- Hand grip and key housing beside a robot's tool head, for leading the arm by hand. A hand may pull 100 N outward at its far end.
- Datum: the head's axis, and the height of its two M4 threads, which are 26 mm apart; toward the tool is positive.
- Head: Ø98, with a Ø7 wire duct at +10. From −37 backward a Ø98 barrel turns relative to the head.
- Keys: a 28 × 38 × 1.6 board with a 4 mm mat space above it, under a 39.5 × 53.4 × 4 panel with 8 mm corners and two 2.2 mm tapping screws.
- On each side a 12 × 12 × 8 enabling switch with 2.5 mm travel, its centre 72 from the axis at −69. It carries a rounded triangular pad, about 24 × 31 and 4 thick.
- Dust, splashes, sweat.
- 300 a year, no budget for a large mould.

The housing needs pockets from the end, both sides and the back, all linked by wire ways. A mould would need slides for each, so it is printed in PA12 powder, then smoothed and painted.

A foot hollowed to Ø98 sits on the head. From there the grip runs back along the arm, 3 mm clear of the turning barrel, and widens toward its end to fill the hand. The end face is tilted by 31°, so the keys look outward past the arm. The panel lies inside a rim rounded to 2.2 mm.

Each pad's recess is 4.5 mm deep: 2 mm for the pad's sunk half and 2.5 mm of travel. The pad stands 2 mm proud, so fingers find it.

A 100 N pull at the end pries on the foot and loads each M4 screw with roughly 330 N. Under a Ø7 head that is 15 MPa, which PA12 bears. The heads sit in Ø8 counterbores.

CAD program (build123d, mm):

```python
"""Pod. Z runs along the head's axis toward the tool; the two M4 threads, from which the brief counts heights, lie at z = 40."""

import math
from itertools import pairwise
from typing import NamedTuple
from build123d import *

LEAD_IN = 0.3
PITCH = {2: 0.4, 2.5: 0.45, 3: 0.5, 4: 0.7, 5: 0.8, 6: 1, 8: 1.25}
CLEAR = {2: 2.4, 2.5: 2.9, 3: 3.4, 4: 4.5, 5: 5.5, 6: 6.6, 8: 9, 10: 11}


class Knuckle(NamedTuple):
    """One end of a link: a drum about X that flows through a neck into a barrel along Z. Its dome looks to +X.
    The four outlines are corners (z, size, length over which the corner is eased)."""

    drum: float  # radius
    barrel: float  # radius
    length: float  # of the skin along Z
    back: tuple  # x of the dome and the neck's back
    crown: tuple  # radius of the back, seen along Z
    front: tuple  # x of the neck's throat
    waist: tuple  # half width
    blend: float  # between neck and drum
    cap_x: float  # the cap's seat
    cap_reach: float  # its radius on the neck's side
    rim_width: float = 4.75  # from the drum's outside to the cap's bore
    cheek: float = 0  # depth behind the seat of two cheeks that stiffen the rim


HAND_ROOT = Knuckle(49, 49, 209, back=((-82, 64, 1), (-22, 86, 42), (22, 81, 38), (103, 49, 45)), crown=((20, 97, 25), (64, 58, 25), (130, 49, 30)),
                    front=((52, 20, 18), (91, -49, 32)), waist=((62, 35, 25), (96, 49, 30)), blend=13, cap_x=65, cap_reach=58)
BOARD_THICK = 1.6
HEAD_FRONT = 65
POD_INNER, POD_CORNER, POD_FOOT = 52, 10, (22, 45, 60)  # heights where the foot begins, steps out and ends
POD_ROWS = ((22, 82, 24), (-24, 88, 27.5), (-70, 104, 31))  # height, outer face, half width
POD_END, POD_SLANT, PANEL_THICK = (72, -49), 31, 4
POD_EDGE, KEY_PANEL, KEY_PANEL_AT = 2.2, (39.5, 53.4, 8), (-1, 0)  # radius of the rim round the key panel; the panel's sizes and corner
PAD, PAD_THICK, PAD_SUNK, PAD_TRAVEL = ((55, -48), (84, -33), (73, -6)), 4, 2, 2.5  # x, z
POD_SCREWS, POD_DUCT = ((-13, 40), (13, 40)), (7, 50)  # y, z; diameter, z
BUTTON_BOARD = (28, 38)
KEY_ROOM = 3
ENABLING_SWITCH = (72, -29, 12, 8)  # x, z, across, depth


class Holes(NamedTuple):
    """Like holes that go down from a plane."""

    plane: Plane
    spots: tuple
    d: float
    depth: float
    kind: str = "drilled"  # or tapped, reamed, flat
    blind: bool = False
    sink: float = 0  # diameter of a countersink
    fine: float = 0  # pitch of a fine thread

    pitch = property(lambda h: h.fine or PITCH[h.d])
    drill = property(lambda h: h.d - h.pitch if h.kind == "tapped" else round(h.d - 0.2, 1) if h.kind == "reamed" else h.d)
    run_out = property(lambda h: 2 * h.pitch if h.kind == "tapped" else 0.6)  # of the drill, past tap or reamer


def polar(radius, degrees):
    return radius * math.cos(math.radians(degrees)), radius * math.sin(math.radians(degrees))


def top(z, plane=Plane.XY):
    return plane.offset(z)


def under(z, plane=Plane.XY):
    """The plane at that height, looking the other way."""
    return Plane(plane.offset(z).origin, plane.x_dir, -plane.z_dir)


def steps(z, *rows):
    """Corners (diameter, z) of a stepped outline from z on; each row is a diameter and the z at which it ends."""
    return [corner for (_, start), (d, end) in pairwise([(0, z), *rows]) for corner in ((d, start), (d, end))]


def section(outside, inside=None, lead_in=LEAD_IN):
    """The closed half section between two outlines of rising z, with a lead-in on each square outside corner."""
    loop = [*outside, *(inside or [(0, outside[0][1]), (0, outside[-1][1])])[::-1]]
    loop = [Vector(d / 2, z) for (d, z), following in zip(loop, loop[1:] + loop[:1]) if math.dist((d, z), following) > 1e-6]
    corners = []
    for a, b, c in zip(loop[-1:] + loop, loop, loop[1:] + loop[:1]):
        come, go = (b - a).normalized(), (c - b).normalized()
        if lead_in and b.X and come.cross(go).Z > 0.99 and min((b - a).length, (c - b).length) > 2.2 * lead_in:
            corners += [b - come * lead_in, b + go * lead_in]
        elif abs(come.cross(go).Z) > 1e-6:
            corners.append(b)
    return [(2 * p.X, p.Y) for p in corners]


def turned(corners, plane=Plane.XY, mode=Mode.ADD):
    """Revolves a half section about the plane's normal."""
    with BuildSketch(Plane(plane.origin, plane.x_dir, -plane.y_dir)) as half:
        with BuildLine():
            Polyline([(d / 2, z) for d, z in corners], close=True)
        make_face()
    return revolve(half.sketch, Axis(plane.origin, plane.z_dir), mode=mode)


def bored(outline, plane=Plane.XY):
    turned(section(outline, lead_in=0), plane, Mode.SUBTRACT)


def drilled(*sets):
    tools = []
    for h in sets:
        pilot = steps(-h.depth - h.run_out, (h.drill, -h.depth)) if h.blind else []
        mouth = [(h.d, (h.d - h.sink) / 2), (h.sink, 0)] if h.sink else [(h.d, 0)]
        tool = turned(section([*pilot, (h.d, -h.depth), *mouth], lead_in=0), mode=Mode.PRIVATE)
        tools += [h.plane.location * Pos(x, y) * tool for x, y in h.spots]
    add(tools, mode=Mode.SUBTRACT)


def rounded(plane, width, depth, radius, at=(0, 0)):
    with BuildSketch(plane) as sketch, Locations(at):
        RectangleRounded(width, depth, radius)
    return sketch.sketch


def rounded_polygon(plane, corners, radius, grow=0):
    with BuildSketch(plane) as sketch:
        Polygon(*corners, align=None)
        fillet(sketch.vertices(), radius)
        if grow:
            offset(amount=grow)
    return sketch.sketch


POD_SEAT = Plane((POD_END[0], 0, POD_END[1]), (polar(1, POD_SLANT)[0], 0, polar(1, POD_SLANT)[1]), (polar(1, POD_SLANT)[1], 0, -polar(1, POD_SLANT)[0]))
KEY_PANEL_SCREWS, POD_SCREW_SEAT, MAT_THICK = ((0, -23.5), (0, 23.5)), 75, 1


def pod_side(way):
    """The flat cheek of the pod on that side, with the head's x and z as its own axes."""
    (z0, _, y0), (z1, _, y1) = POD_ROWS[0], POD_ROWS[-1]
    slope = (y1 - y0) / (z1 - z0)
    return Plane((0, way * (y0 - slope * z0), 0), (1, 0, 0), (0, -1, way * slope))


def key_panel_outline(grow=0):
    width, depth, corner = KEY_PANEL
    return rounded(POD_SEAT, width + 2 * grow, depth + 2 * grow, corner + grow, KEY_PANEL_AT)


_, outer, half = POD_ROWS[0]
x, z, across, depth = ENABLING_SWITCH
with BuildPart() as part:
    loft([rounded(top(level), face - POD_INNER, 2 * side, POD_CORNER, ((face + POD_INNER) / 2, 0)) for level, face, side in POD_ROWS])
    split(bisect_by=POD_SEAT.offset(PANEL_THICK), keep=Keep.BOTTOM)
    fillet(part.faces().sort_by(Axis(POD_SEAT.origin, POD_SEAT.z_dir))[-1].edges(), POD_EDGE)
    extrude(key_panel_outline(0.2), PANEL_THICK + 1, mode=Mode.SUBTRACT)
    for start, end, grow in ((*POD_FOOT[:2], 0), (*POD_FOOT[1:], 1)):
        extrude(rounded(top(start), outer - 20 + 2 * grow, 2 * (half + grow), POD_CORNER, (outer / 2 + 10, 0)), end - start)
    fillet(part.edges().group_by(Axis.Z)[-1], 2)
    bored(steps(0, (2 * HAND_ROOT.barrel, HEAD_FRONT)))
    extrude(rounded(POD_SEAT, BUTTON_BOARD[0] + 0.4, BUTTON_BOARD[1] + 0.4, 3), -MAT_THICK - KEY_ROOM - BOARD_THICK, mode=Mode.SUBTRACT)
    loft([rounded(POD_SEAT.offset(-4), BUTTON_BOARD[0] - 4, BUTTON_BOARD[1] - 4, 3), rounded(under(POD_FOOT[0] + 8), 22, 32, 3, (67, 0))], mode=Mode.SUBTRACT)
    extrude(rounded(top(POD_FOOT[0]), 20, 12, 3, (64, 0)), POD_DUCT[1] + 5 - POD_FOOT[0], mode=Mode.SUBTRACT)
    for way in (-1, 1):
        extrude(rounded_polygon(pod_side(way).offset(way * (PAD_SUNK + PAD_TRAVEL)), PAD, 4, 0.4), -way * (PAD_THICK + PAD_TRAVEL), mode=Mode.SUBTRACT)
        extrude(rounded(pod_side(way), across + 0.2, across + 0.2, 0.5, (x, z)), way * (PAD_SUNK + depth), mode=Mode.SUBTRACT)
        extrude(rounded(pod_side(way), 6, 6, 1, (x, z)), way * 18, mode=Mode.SUBTRACT)
    drilled(Holes(Plane.YZ.offset(outer + 2), POD_SCREWS, 8, outer + 2 - POD_SCREW_SEAT), Holes(Plane.YZ.offset(POD_SCREW_SEAT), POD_SCREWS, CLEAR[4], 35),
            Holes(Plane.YZ.offset(60), ((0, POD_DUCT[1]),), POD_DUCT[0], 20), Holes(POD_SEAT, KEY_PANEL_SCREWS, 1.8, 9))

result = part.part
```
